- Holds a small proximity sensor down on its seat on a gripper jaw. The seat, not this part, must set the sensor's position.
- Datum: on the seat. x away from the jaw, y toward the tip, z through the jaw's thickness.
- Jaw: flat flank at z = 3 with an M2.5 thread at x = -2.7, y = 2.8. Beyond y = 12.7 the jaw has a window.
- Sensor: case from y = -0.8 to 20.5 and z = -4 to 2, outer face at x = 5.1, long outer edges bevelled by 1.5 mm. M1.6 thread in that face at y = 10, z = -1. Its lamp, at x = 1.7, y = 6.9 on the upper face, must stay visible.
- A spring under the sensor lifts it with up to 1.8 N at y = 6.3.
- Nothing may snag on the outer face.
- 3,000 a year, oily air.

The load is tiny: 1.8 N about 4 mm from the fold gives 7 N·mm, or some 4 MPa in a fold 12.7 mm long, less a 3 mm hole, and 1 mm thick. So 1 mm sheet is enough. It is 304 stainless, which needs no coating in oily air, laser cut and folded twice.

The first fold is 25° and the second 65°. The sloping strip between them passes over the sensor's bevelled edge and keeps the bracket close to the case. A 3 mm hole across the first fold shows the lamp.

The M2.5 screw stands in a slot 2.7 mm wide that gives 0.4 mm each way. The sensor is pressed onto its seat first and the screw tightened after, so errors in the folds don't reach the sensing gap.

The flange on the jaw ends at y = 12.7, where the window begins. The M1.6 screw is countersunk, so that its head lies flush in the outer face. An ISO 7046 head is 3 mm wide, but it is 1 mm high and its cone runs to 3.6 mm, so in a 3 mm countersink it would stand up to 0.3 mm proud and could snag. The countersink is therefore 3.6 mm wide at 90°, which is 0.9 mm deep in the 1.8 mm hole. It is cut after folding, because its edge comes within 0.1 mm of the second fold.

CAD program (CadQuery, mm):

```python
"""Bracket."""

import math

import cadquery as cq


class LARGE:  # sizes of the whole gripper; this part uses only jaw_thick
    jaw_thick = 6


class BRACKET:
    thick, radius = 1, 1
    inner, crease, outer = -5.5, 2.1, 6.1
    slope, bottom = 25, -4
    flange, length = 12.7, 19.4
    corner = 1.5
    lamp_d, lamp_y = 3, 6.9


class BRACKET_SCREW:
    hole = 2.7
    at = (-2.7, 2.8)


BRACKET_SETTING = 0.4  # the screw stands in a slot, so that the sensor comes to lie on its milled seat, which clocks it and sets its gap


class SENSOR:
    z, screw_y = -1, 10


class SENSOR_SCREW:  # ISO 7046, flush in the bracket: the head's cone runs to sink_d, beyond its rim
    hole, sink_d = 1.8, 3.6


def bracket_corners():
    """(x, z) of the bracket's inner face: flange, crease, corner, lower edge."""
    b, top = BRACKET, LARGE.jaw_thick / 2
    crease, web = b.crease - b.thick * math.tan(math.radians(b.slope / 2)), b.outer - b.thick
    return [(b.inner, top), (crease, top), (web, top - (web - crease) * math.tan(math.radians(b.slope))), (web, b.bottom)]


def bend(point):
    """Selector of the bend's edge through (x, z)."""
    return cq.selectors.NearestToPointSelector((point[0], BRACKET.length / 2, point[1]))


b, (flange, crease, corner, edge) = BRACKET, bracket_corners()
slope = math.radians(b.slope)
outer = [
    (b.outer, b.bottom),
    (b.outer, corner[1] + b.thick * math.tan(math.radians(45 - b.slope / 2))),
    (b.crease, crease[1] + b.thick),
    (b.inner, flange[1] + b.thick),
]

part = (
    cq.Workplane("XZ")
    .polyline([flange, crease, corner, edge, *outer])
    .close()
    .extrude(-b.length)
)
part = part.edges(bend(crease) + bend(corner)).fillet(b.radius)
part = part.edges(bend(outer[1]) + bend(outer[2])).fillet(b.radius + b.thick)

lean = cq.Plane(
    origin=(crease[0], b.flange, crease[1]),
    xDir=(0, 1, 0),
    normal=(-math.cos(slope), 0, math.sin(slope)),
)
beyond = (  # the flange ends short of the window
    cq.Workplane(lean)
    .workplane(offset=-b.radius * math.tan(slope / 2))
    .center(b.length / 2, 0)
    .rect(b.length, b.length)
    .extrude(b.length)
)
part = part.cut(beyond)
part = part.edges("|Z").edges("<X").fillet(b.corner)
part = part.edges("|X").edges("<Z").fillet(b.corner)

slot = (
    cq.Workplane("XY", origin=(*BRACKET_SCREW.at, flange[1]))
    .slot2D(2 * BRACKET_SETTING + BRACKET_SCREW.hole, BRACKET_SCREW.hole)
    .extrude(b.thick)
)
part = part.cut(slot)

lamp = cq.Plane(  # shows the sensor's lamp
    origin=(b.crease, b.lamp_y, flange[1] + b.thick),
    xDir=(math.cos(slope / 2), 0, -math.sin(slope / 2)),
    normal=(math.sin(slope / 2), 0, math.cos(slope / 2)),
)
part = part.copyWorkplane(cq.Workplane(lean if False else lamp)).hole(b.lamp_d, 2 * b.thick) if False else (
    part.copyWorkplane(cq.Workplane(lamp)).hole(b.lamp_d, 2 * b.thick)
)

result = part.copyWorkplane(
    cq.Workplane("YZ", origin=(b.outer, SENSOR.screw_y, SENSOR.z))
).cskHole(SENSOR_SCREW.hole, SENSOR_SCREW.sink_d, 90)
```
